Each finished instrument cable needs a barcode that a hand scanner can read, on a flat field at least 45 mm along the cable and 10 mm high. The label goes on by hand after both connectors are fitted, anywhere on a straight stretch of the smooth, round FEP jacket, 8.6 mm in diameter, and must not drop off even if adhesive grips the FEP poorly. It stays in room air away from the hot end, is wiped with a damp cloth and carries no load beyond handling; 3,000 are needed a year.

The code needs a flat field 10 mm high, and the cable is only 8.6 mm across, so the label has to stand out from it as a flag.

It is one rectangle of 0.2 mm polyester film, about 54 x 50 mm, with adhesive on one face. Damp wiping doesn't harm polyester, and a plain steel-rule die cuts the outline. The film wraps 290° of the jacket, then both ends turn outward through bends of 1 mm inside radius and stick face to face. This closes the loop film to film, over about 12 x 50 mm, so the label stays on the cable even where the adhesive lets go of the FEP. An open wrap also goes on after the connectors, where a closed sleeve would have to be threaded on first.

The tip stands 18 mm from the cable's axis. That leaves a flat field 12 mm high and 50 mm long on each side, enough for the code with a margin round it.

CAD program (build123d, mm):

```python
"""Flag label. Stuck round the jacket, its two ends stuck face to face."""

from math import cos, radians, sin, tan
from build123d import *

CABLE_D = 8.6
FILM = 0.2
FLAG_L, FLAG_W, FLAG_WRAP, FLAG_FOLD, GLUE = 18, 50, 290, 1, 0.05
FLAG_R = CABLE_D / 2 + GLUE


def polar(radius, angle):
    return radius * cos(radians(angle)), radius * sin(radians(angle))


def flag_path():
    """Corners of one end of the flag's middle line: where it leaves the jacket, its fold and its tip."""
    at, y = 180 - FLAG_WRAP / 2, (FILM + GLUE) / 2
    leaves = Vector(polar(FLAG_R + FILM / 2, at))
    return [leaves, Vector(leaves.X + (leaves.Y - y) * tan(radians(at)), y), Vector(FLAG_L, y)]


with BuildPart() as flag:
    with BuildLine() as path:
        FilletPolyline(*flag_path(), radius=FLAG_FOLD + FILM / 2)
        mirror(about=Plane.XZ)
        CenterArc((0, 0), FLAG_R + FILM / 2, 180 - FLAG_WRAP / 2, FLAG_WRAP)
    with BuildSketch(Plane(path.wire() @ 0, (0, 0, 1), path.wire() % 0)):
        Rectangle(FLAG_W, FILM)
    sweep(path=path.wire())

result = flag.part
```
